The right wing of a small aircraft ends in a flat root face, but the fuselage beside it is round. This part fills the gap and gives the wing a flat seat.

Datum: the root face, with stations along the fuselage and heights from the wing's chord plane.

- Wing root section: station 780 to 1358, from 27 below to 43 above.
- The fuselage's outer face lies behind the root face by 4 at height -27, 3 at -17, 4 at 0 and 12 at 42, the same at all stations.
- A fixed tube, 43 in diameter, ends in this part at station 1000, height 13.5.
- A fixed 18 mm socket, with a flat 8 aft of its axis, is at station 1158, height 0.
- Two 10 mm wing pins pass at (850, 5) and (1215, 6). They are located further inside and must not touch.
- Tube and pins carry the wing; this part takes only contact pressure.
- Outdoors. Yearly need: 150.

One face must be flat, the other hollow, and the thickness runs from about 3 to 12 mm. I rout it from 15 mm plywood and paint it. Laid on its flat face, the blank shows the router the hollow side, the outline and every hole in one setting. A moulded part would need a tool for each hand at only 150 a year.

The outline is the wing's own root section, so the surface runs on from wing to fuselage without a step. The trailing edge is left 3 mm thick so that it does not splinter.

The holes decide what locates it. Round the tube the bore is 43.5 mm and round the socket 18.5 mm, so these two fix its place while it is glued to the shell. The pin holes are 12 mm, 1 mm clear all round. If they were close as well, they would compete with the pins' real seats inside and could twist the wing.

The model, in CadQuery:

```python
"""Right wing fairing."""

import math
import cadquery as cq

GLUE = 0.1
PLATE = 6
HULL = [(218, 56, 71, 44), (228, 66, 84, 55), (242, 75, 95, 65), (265, 82, 104, 73), (410, 98, 122, 87), (570, 111, 138, 98),
        (765, 120, 146, 112), (900, 120, 146, 121), (1060, 120, 146, 125), (1225, 120, 146, 121), (1365, 120, 146, 115),
        (1460, 118, 146, 111), (1590, 113, 137, 106), (1720, 107, 131, 99), (1880, 99, 125, 87), (2040, 90, 117, 74),
        (2200, 81, 107, 62), (2270, 78, 103, 58)]
FULLNESS, RIM_TURN = 2.3, 8  # the halves are superellipses, cut short at the seam for 3 degrees of draft
WALL = 3.6
FAIRING_PLY = 15


class Panel:
    """The fixed part of a flying surface. Its own axes: x the station, y out from the root, z from the chord plane."""

    def __init__(self, span, nose, hinge, flap, radius, camber, servo):
        self.span = span
        self.nose = nose  # leading edge at root and tip
        self.hinge = hinge  # hinge line at root and tip
        self.flap = flap  # chord behind the hinge
        self.radius = radius  # half the thickness at the hinge
        self.camber = camber  # height of the hinge over the chord plane
        self.servo = servo  # servo output: behind the hinge, and out toward that face

    @property
    def sweep(self):
        return math.atan2(self.hinge[1] - self.hinge[0], self.span)

    def plan(self, along, behind):
        """x and y of a place measured along the hinge line and square behind it."""
        s, c = math.sin(self.sweep), math.cos(self.sweep)
        return self.hinge[0] + along * s + behind * c, along * c - behind * s


class Surface:
    """A control surface; all sizes run along its panel's hinge line."""

    def __init__(self, panel, horn):
        self.panel = panel
        self.horn = horn


WING = Panel(1124, (780, 1060), (1266, 1266), 92, 12.5, 5, (-86, 24))
WING_ROOT = (126, 17)
DIHEDRAL = 1.2
FLAP = Surface(WING, 252)
JOINER_X = 1000
JOINER_Z = 30.5
SLEEVE = (43, 40.2)
ROOT_PINS, ROOT_PIN, ROOT_PLUG, PLUG_FLAT = ((850, 5), (1215, 6)), 10, 18, 8
LEAD_AHEAD = 22
SERVO_DOWN = 26.7
SERVO_LEAD = 4 - SERVO_DOWN
ARM_FACE = 17.5


def between(rows, s):
    """A row at station s, on curves that pass through the given rows and never overshoot them."""
    rates = [[(v - u) / (b[0] - a[0]) for u, v in zip(a[1:], b[1:])] for a, b in zip(rows, rows[1:])]
    slopes = [rates[0], *([2 * p * q / (p + q) if p * q > 0 else 0 for p, q in zip(a, b)] for a, b in zip(rates, rates[1:])), rates[-1]]
    k = max(0, min(len(rows) - 2, sum(row[0] <= s for row in rows) - 1))
    h = rows[k + 1][0] - rows[k][0]
    t = (s - rows[k][0]) / h
    return [(1 + 2 * t) * (1 - t) ** 2 * a + t * (1 - t) ** 2 * h * p + t * t * (3 - 2 * t) * b + t * t * (t - 1) * h * q
            for a, b, p, q in zip(rows[k][1:], rows[k + 1][1:], slopes[k], slopes[k + 1])]


def oval(turn):
    c, s = math.cos(math.radians(turn)), math.sin(math.radians(turn))
    r = (abs(c) ** FULLNESS + abs(s) ** FULLNESS) ** (-1 / FULLNESS)
    return r * c, r * s


def hull_inside(s, turn, half):
    """A point inside the upper (1) or lower (-1) half; turn runs from 0 at the right seam to 180 at the left, each 1 past it."""
    wide, high, deep = between(HULL, s)
    (y, z), (rim_y, rim_z) = oval(90 + (turn - 90) * (1 - RIM_TURN / 90)), oval(RIM_TURN)
    return cq.Vector(s, wide * y / rim_y, half * (((high if half > 0 else deep) + 1) * (z - rim_z) / (1 - rim_z) - 1))


def hull_normal(s, turn, half):
    along = hull_inside(s + 0.1, turn, half) - hull_inside(s - 0.1, turn, half)
    around = hull_inside(s, turn + 0.1, half) - hull_inside(s, turn - 0.1, half)
    return (along.cross(around) * -half).normalized()


def hull_point(s, turn, half, off):
    """The same point on a surface that lies off further out, at the same station."""
    n = hull_normal(s, turn, half)
    return hull_inside(s, turn, half) + cq.Vector(0, n.y, n.z) * (off / (1 - n.x ** 2))


def hull_outline(station, off):
    """The upper and lower curves of the cross-section, both from right to left, as the aircraft's Y and Z."""
    turns = [0.4 + 179.2 * k / 18 for k in range(19)]
    upper, lower = ([(p.y, p.z) for p in (hull_point(station, turn, half, off) for turn in turns)] for half in (1, -1))
    right, left = ((min(upper[k][0], lower[k][0], key=abs), 0) for k in (0, -1))
    return [right, *upper[1:-1], left], [right, *lower[1:-1], left]


def naca(u):
    return 0.2969 * math.sqrt(u) - 0.126 * u - 0.3516 * u ** 2 + 0.2843 * u ** 3 - 0.1015 * u ** 4


def foil_point(panel, run):
    """A point of a panel's root section. run goes from -1 under the hinge through 0 at the leading edge to 1 over the hinge."""
    nose, hinge = panel.nose[0], panel.hinge[0]
    chord = hinge + panel.flap - nose
    at_hinge = (hinge - nose) / chord
    u = run * run * at_hinge
    mean = panel.camber * u * (1 - u) / (at_hinge * (1 - at_hinge))
    return nose + u * chord, mean + math.copysign(panel.radius * naca(u) / naca(at_hinge), run)


# x the station, y the wing's height, z into the fuselage
ROOT_FACE = cq.Location((0, *WING_ROOT), (1, 0, 0), DIHEDRAL + 90)


def joiner_height(y):
    """The joiner is level, so it sinks through a wing that rises."""
    return JOINER_Z - WING_ROOT[1] - y * math.tan(math.radians(DIHEDRAL))


def ears_at(surface):
    """Where a surface's servo sits along the hinge: the horn's outer face lies in line with the arm's."""
    return surface.horn + PLATE / 2 - ARM_FACE


def lead_exit(surface):
    """x and y where a servo's lead enters its groove."""
    return surface.panel.plan(ears_at(surface) + SERVO_LEAD, surface.panel.servo[0] - LEAD_AHEAD)


def root_holes(play, depth):
    """Middles and diameters of all that crosses the wing root, that far inside the root face."""
    rise = depth * math.tan(math.radians(DIHEDRAL))
    return [((JOINER_X, joiner_height(0) + rise), SLEEVE[0] + play), ((lead_exit(FLAP)[0], rise), ROOT_PLUG + play),
            *[((x, z + rise), ROOT_PIN + play) for x, z in ROOT_PINS]]


def plug_outline(play):
    """The flat clocks the wing's plug and its socket."""
    return (
        cq.Sketch()
        .circle((ROOT_PLUG + play) / 2)
        .push([(PLUG_FLAT + play / 2 + ROOT_PLUG / 2, 0)])
        .rect(ROOT_PLUG, ROOT_PLUG, mode="s")
        .reset()
        .vertices(">X")
        .fillet(3 + play / 2)
        .reset()
    )


def hull_side(off):
    """The fuselage along the wing root, where its section does not change, seen from the root face."""
    upper, lower = hull_outline(JOINER_X, off)
    hull = (
        cq.Workplane("YZ", origin=(700, 0, 0))
        .spline(upper, parameters=list(range(len(upper))))
        .spline(lower[::-1], parameters=list(range(len(lower))))
        .close()
        .extrude(700)
    )
    return cq.Workplane(obj=hull.val().moved(ROOT_FACE.inverse))


edge, foil = WING.hinge[0] + WING.flap, [foil_point(WING, k / 16) for k in range(-16, 17)]
sleeve, plug, *pins = root_holes(0.5, 3)
pin_play = 1.5

fairing = (
    cq.Workplane("XY")
    .spline(foil, parameters=list(range(len(foil))))
    .lineTo(edge, 1.5)
    .lineTo(edge, -1.5)
    .close()
    .extrude(FAIRING_PLY)
)
for place, d in (sleeve, *[(place, d + pin_play) for place, d in pins]):
    fairing = fairing.cut(cq.Workplane("XY", origin=(*place, 0)).circle(d / 2).extrude(FAIRING_PLY))
fairing = fairing.cut(cq.Workplane("XY", origin=(*plug[0], 0)).placeSketch(plug_outline(0.5)).extrude(FAIRING_PLY))
fairing = fairing.cut(hull_side(WALL + 2 * GLUE))

result = fairing
```
